Behind the tablet on a dispenser's lid, a plate has to close the printed frame that holds it and connect that frame to its stand. From the middle of the frame's lower edge, the frame is 304 mm wide and 133 mm high, with a bulge 19 mm further out on the right from 35 to 117 mm up; the tablet, 292 mm wide, lies in it from 6 to 207 mm up behind lips that begin 143.5 mm out, and must be pressed against them, while a 40 mm wide hook for its top edge needs a seat 146 mm up. The stand's flange, 98 x 50 mm, is centred 102 mm up with a cable passing through its middle, the tablet's plug is pushed in from behind at 81.5 mm up on the right, and users lift the lid with 20 N at the frame's lower edge; 200 a year.

This plate carries the lifting force from the frame to the stand, and it needs threads. I chose 4 mm 5052 sheet, laser-cut to the frame's outline and powder-coated.

From the lower edge to the stand's flange is 77 mm. A strip only as wide as the flange bends 20 N x 77³ / (3 x 70,000 x 523) = 0.08 mm. Printed nylon, at about 1.7 GPa, would give some 40 times as much, over 3 mm.

Two M4 threads, 135 mm either side of the middle, take the screws that press on the tablet. They are 8.5 mm inside the lips, so the push hardly bends it. A tongue 44 mm wide rises 22 mm above the frame and holds two more M4 threads for the hook.

On the right a window of 28 x 74 mm lets the plug in with the tablet already in place. The cable from the stand comes through a 16 mm hole. Seven small holes round the rim take the frame's screws.

The model, in FreeCAD:

```python
"""Cradle back."""

import FreeCAD as App
import Part
from FreeCAD import Vector

CRADLE = (304, 133, 14)
BULGE = (19, 35, 117)
BACK_T = 4
STAND_TOP = 102
RIM_SCREWS = [(x, y) for x in (-149, 149) for y in (25, 124)] + [(x, 3) for x in (-90, 0, 90)]
STAND_SCREWS = [(x, STAND_TOP + y) for x in (-42, 42) for y in (-14, 14)]
CLAMP_SCREWS = [(-135, 80), (135, 80)]
KEEPER_W = 40
KEEPER_SCREWS = [(-12, 146), (12, 146)]
LID_WAY_D = 16


def uprights(shape):
    return [e for e in shape.Edges if e.BoundBox.ZLength > BACK_T / 2]


def cradle_outline():
    outline = Part.makeBox(CRADLE[0], CRADLE[1], BACK_T, Vector(-CRADLE[0] / 2, 0, 0))
    outline = outline.makeFillet(10, [e for e in uprights(outline) if e.CenterOfMass.y < 1])
    outline = outline.makeFillet(3, [e for e in uprights(outline) if e.CenterOfMass.y > CRADLE[1] - 1])
    bulge = Part.makeBox(BULGE[0], BULGE[2] - BULGE[1], BACK_T, Vector(CRADLE[0] / 2, BULGE[1], 0))
    outline = outline.fuse(bulge).removeSplitter()
    corners = [e for e in uprights(outline) if BULGE[1] - 1 < e.CenterOfMass.y < BULGE[2] + 1]
    return outline.makeFillet(5, corners)


def slab(size, radius, x, y):
    part = Part.makeBox(size[0], size[1], BACK_T, Vector(x - size[0] / 2, y - size[1] / 2, 0))
    return part.makeFillet(radius, uprights(part))


plate = cradle_outline()
plate = plate.fuse(slab((KEEPER_W + 4, 44), 4, 0, CRADLE[1])).removeSplitter()  # tongue for the keeper
plate = plate.cut(slab((28, BULGE[2] - BULGE[1] - 8), 3, CRADLE[0] / 2 + BULGE[0] - 18, sum(BULGE[1:]) / 2))  # the plug goes in from behind

holes = []
for places, d in ((RIM_SCREWS, 2.6), (STAND_SCREWS, 4.2), (CLAMP_SCREWS + KEEPER_SCREWS, 4), ([(0, STAND_TOP)], LID_WAY_D)):
    for x, y in places:
        holes.append(Part.makeCylinder(d / 2, BACK_T + 2, Vector(x, y, -1)))

result = plate.cut(holes)
Part.show(result)
```
